Inside this water-squirting toy, a pump and tank sit behind two circuit boards. If a hose drips, the boards must stay dry; design the screen between them.

Positions are sideways from the middle and up from the body's zero; depths are ahead of the seam. Two posts for 2 mm screws end 16.8 mm ahead, at (±25.3, 36). Wires in front come to within 0.15 mm of that plane, and the gear case behind starts at 15.2 mm. The main board spans heights 19 to 49 and 40 mm of width, the face board 51 to 85 and up to 40 mm, but 30.4 mm at its top. The shell leaves a half width of 17.7 mm at height 14, 28.6 at 34 and 29.4 at 55. Its own screw posts, 4.8 mm thick, cross the plane at (±21.5, 19.7), each with a web out to the wall, and ribs for the feet's screws reach up to height 13.7 at 15.5 mm from the middle. The screen comes in from behind, past the ears, whose inner ends leave a half width of 20 mm at height 85 and 12 at 94.

Leads must cross the plane: the speaker's at height 11.7 in the middle, those of cells and motor at 27 to 28 mm on the left, heights 41.9 to 45.3, and the ears' near (±21.4, 79.5). 100,000 a year, fitted by hand.

There are 1.6 mm between the posts' ends and the gear case, so the screen has to be a flat plate. I make it 1.3 mm thick, which leaves 0.3 mm behind it. ABS is enough, since it carries no load.

The outline does the work. The lower edge stops at 14.2 mm, above the speaker's wires. Up to height 26 the plate keeps inside the shell's screw posts, and from there to 62 it follows the shell, which covers the whole main board. At 41 to 46 mm each side has a notch to 25 mm from the middle, and the leads of cells and motor pass through the left one. Above 76 mm the plate narrows to 17 mm from the middle at height 80, and lets the ear leads by. It keeps that width up to height 86. Narrowing to 12.5 mm at height 80 would leave the face board's top corners uncovered from height 78 to 85, by up to 3.5 mm, and water could reach the board there. From 86 mm the plate tapers to 10.5 mm at its top, which clears the ears.

Both sides are alike, so it also fits back to front. The corners are rounded by 1.2 mm, which spares the wires, and two 2.3 mm holes take the screws.

CAD program (build123d, mm):

```python
"""Splash wall, drawn flat: X runs sideways from the middle, Y up from the body's zero, and Z rearward from the posts' ends."""

from build123d import *

BOTH = (-1, 1)
THIN_WALL = 1.3  # thickness of the plate
CLEAR_D = 2.3
SPLASH_SCREWS = [(s * 25.3, 36) for s in BOTH]
SPLASH_OUTLINE = [(15, 14.2), (17.5, 23), (25, 26), (28.3, 34), (28.3, 39.5), (25, 41), (25, 46), (28.5, 47.5), (27.8, 62), (22, 65), (19, 76), (17, 80), (17, 86), (10.5, 94)]  # 17 to each side up to 86, to cover the face board's top corners


def mirrored(half):
    """A whole outline from its right half, which runs from the bottom up."""
    return [*half, *((-a, b) for a, b in reversed(half) if a)]


with BuildPart() as wall:
    with BuildSketch() as outline:
        Polygon(*mirrored(SPLASH_OUTLINE), align=None)
        fillet(outline.vertices(), 1.2)
        with Locations(*SPLASH_SCREWS):
            Circle(CLEAR_D / 2, mode=Mode.SUBTRACT)
    extrude(amount=THIN_WALL)

result = wall.part
```
